In a helicopter trainer, a geared actuator turns a control lever. You design the piece between them. Datum: the centre of the actuator's output face, in mm.

The output is 40 in diameter, with six M6 threads on a 28 circle. The lever is a steel tube, 22 outside and 16 inside. It points straight away from the output's axis, with its foot 78 out and its centre line 15 behind the output face. A 3 mm lead comes down its bore and must get out toward the actuator.

The actuator's body is 98 in diameter. Its mounting plate, rounded to a 55 radius, lies 7 to 15 behind the output face and carries two stop lugs that reach 77 out. At each end of the travel a lug must meet a flat face, 25 to the side of the lever's centre line.

Peak torque is 120 N m. Ten a year.

The lever's foot lies behind the output face, so the piece must reach out from the output and then turn back. A slice of rolled angle, 100 × 50 × 10 mm, already has that shape. In S355 it is sawn 50 mm wide and drilled, and it welds well to a steel tube.

The long leg's inner face sits on the output, with six 6.6 mm holes. The short leg turns back beside the actuator, its inner face 68 mm out, which clears the mounting plate by 13 mm. The tube stands on its outer face, at 78 mm. A 10 mm hole under the tube lets the lead out.

The 50 mm width puts the short leg's sides exactly where the lugs meet them. It also leaves a modulus of about 3,900 mm³ across two screw holes, so 120 N m makes 31 MPa. The short leg bears more, because the lever twists it: its 50 × 10 mm section has a torsion modulus of about 1,455 mm³, so 120 N m makes up to 82 MPa of shear. S355 yields in shear at about 205 MPa. Each screw takes 120 / (6 × 0.014) = 1.4 kN.

The part in CadQuery (millimetres):

```python
"""Lever hub."""

import cadquery as cq

OUTPUT_PCD = 28
HUB_R = 78
HUB_BACK = 15
HUB_LEGS, HUB_T, HUB_W, HUB_HOLE = (100, 50), 10, 50, 10  # a slice of angle EN 10056
CLEAR = {3: 3.4, 4: 4.5, 5: 5.5, 6: 6.6, 8: 9, 10: 11, 12: 13.5, 16: 17.5}


def make_lever_hub():
    """Its long leg bolts to the actuator's output, and the lever is welded on its short leg.
    The origin is in the middle of the angle's outer corner: the output face's centre is at (0, 78, 10),
    z points back toward the actuator, and the lever points to -y."""
    (long, short), t = HUB_LEGS, HUB_T
    return (
        cq.Workplane("YZ")
        .polyline([(0, 0), (long, 0), (long, t), (t, t), (t, short), (0, short)])
        .close()
        .extrude(HUB_W / 2, both=True)
        .copyWorkplane(cq.Workplane("XY", origin=(0, HUB_R, t)))
        .polarArray(OUTPUT_PCD / 2, 0, 360, 6)
        .hole(CLEAR[6], t)
        .copyWorkplane(cq.Workplane("XZ", origin=(0, 0, HUB_T + HUB_BACK)))
        .hole(HUB_HOLE, t)  # for the grip's lead
    )


result = make_lever_hub()
```
